- Carries current from a removable battery to the circuit board of a toy quadcopter; one for each pole.
- Datum: centre of a 1.2 mm hole in the board, at the board's underside.
- Battery pad: gold plated, 4.2 mm below the datum plane. It is reached through a window that starts 8.8 mm and ends 14.2 mm along from the hole, and is 3 mm wide.
- The window's rim stands 1 mm above the pad.
- Current: 2.5 A at full throttle.
- Motion: the battery swings up against it at every change and must always meet some spring force.
- Assembly: placed by machine and reflowed with the board's other parts.
- Environment: indoor air, vibration from four motors.
- 400,000 a year.

Spring force, conduction and reflow soldering together suit phosphor bronze strip. It is stamped and bent in a progressive die, then gold plated to match the pad.

A 0.8 mm pin enters the board's hole for position, and a 2 mm wide foot gives the solder its area. From there a leaf 0.2 mm thick slopes down at 25 degrees and touches the pad about 12 mm from the hole, well inside the window. It tapers from 2 mm to 1 mm, which evens out the bending stress and leaves room beside the tip. The tip turns up, so the rising battery slides under it without catching.

At 2.5 A the leaf loses about 2.5² x 0.005 ohm = 0.03 W.

These sizes are the working shape. Its stiffness is about 0.5 N/mm, so the die must set the free tip about 1 mm lower for 0.5 N on the pad. The stress at the heel is then 0.5 x 8.7 x 6 / (2 x 0.2²) = 330 MPa. That set is to be proved at tool trial.

The part in build123d (millimetres):

```python
"""Battery contact. A leaf spring along +Y, its foot's upper face at z = 0: solder pin, foot, sloping arm and turned-up tip.
The placing machine squares the foot on its land, where it is reflowed."""

import math
from build123d import *

SEAM = 14  # the two shells meet here
BAY_BOTTOM = 1.2
PACK_FLOOR = 1
PACK_BOTTOM = BAY_BOTTOM - 0.1
CELL_T = 5
CELL_Z = PACK_BOTTOM + PACK_FLOOR
INSULATOR = (15.4, 13.8, 2)
GUARD_Z = CELL_Z + CELL_T + 0.75 * INSULATOR[2]
BOARD_T = 0.8
BOARD_Z = SEAM - BOARD_T / 2
CONTACT_T, CONTACT_W, CONTACT_TIP_W, CONTACT_R = 0.2, 2, 1, 0.5
CONTACT_PIN_W, CONTACT_PIN, CONTACT_SHOULDER, CONTACT_FOOT, CONTACT_TIP, CONTACT_SLOPE = 0.8, 0.8, 0.3, 2.6, 0.8, 25
CONTACT_DROP = BOARD_Z - GUARD_Z - BOARD_T
CONTACT_ARM = (CONTACT_DROP - CONTACT_T - (2 * CONTACT_R + CONTACT_T) * (1 - math.cos(math.radians(CONTACT_SLOPE)))) / math.sin(math.radians(CONTACT_SLOPE))

bend, slope, t = CONTACT_R + CONTACT_T / 2, CONTACT_SLOPE, CONTACT_T
with BuildPart() as contact:
    with BuildSketch(Plane.YZ):
        with BuildLine() as path:
            run = Line((0, CONTACT_R + CONTACT_PIN), (0, CONTACT_R))
            for angle, length in ((90, CONTACT_FOOT), (-slope, CONTACT_ARM), (2 * slope, CONTACT_TIP)):
                arc = JernArc(run @ 1, run % 1, bend, angle)
                run = Line(arc @ 1, arc @ 1 + (arc % 1) * length)
        trace(line_width=t)
    extrude(amount=CONTACT_W / 2, both=True)
    with GridLocations(CONTACT_PIN_W + CONTACT_W, 0, 2, 1):
        Box(CONTACT_W, 2 * (bend + CONTACT_SHOULDER), 4, mode=Mode.SUBTRACT)
    # The arm tapers to a narrow tip
    heel = bend + CONTACT_FOOT + bend * math.sin(math.radians(slope))
    knee = heel + CONTACT_ARM * math.cos(math.radians(slope))
    with BuildSketch():
        Polygon((CONTACT_W / 2, heel), (CONTACT_W, heel), (CONTACT_W, 2 * knee), (CONTACT_TIP_W / 2, 2 * knee), (CONTACT_TIP_W / 2, knee), align=None)
        mirror(about=Plane.YZ)
    extrude(amount=-2 * CONTACT_DROP, mode=Mode.SUBTRACT)

result = contact.part
```
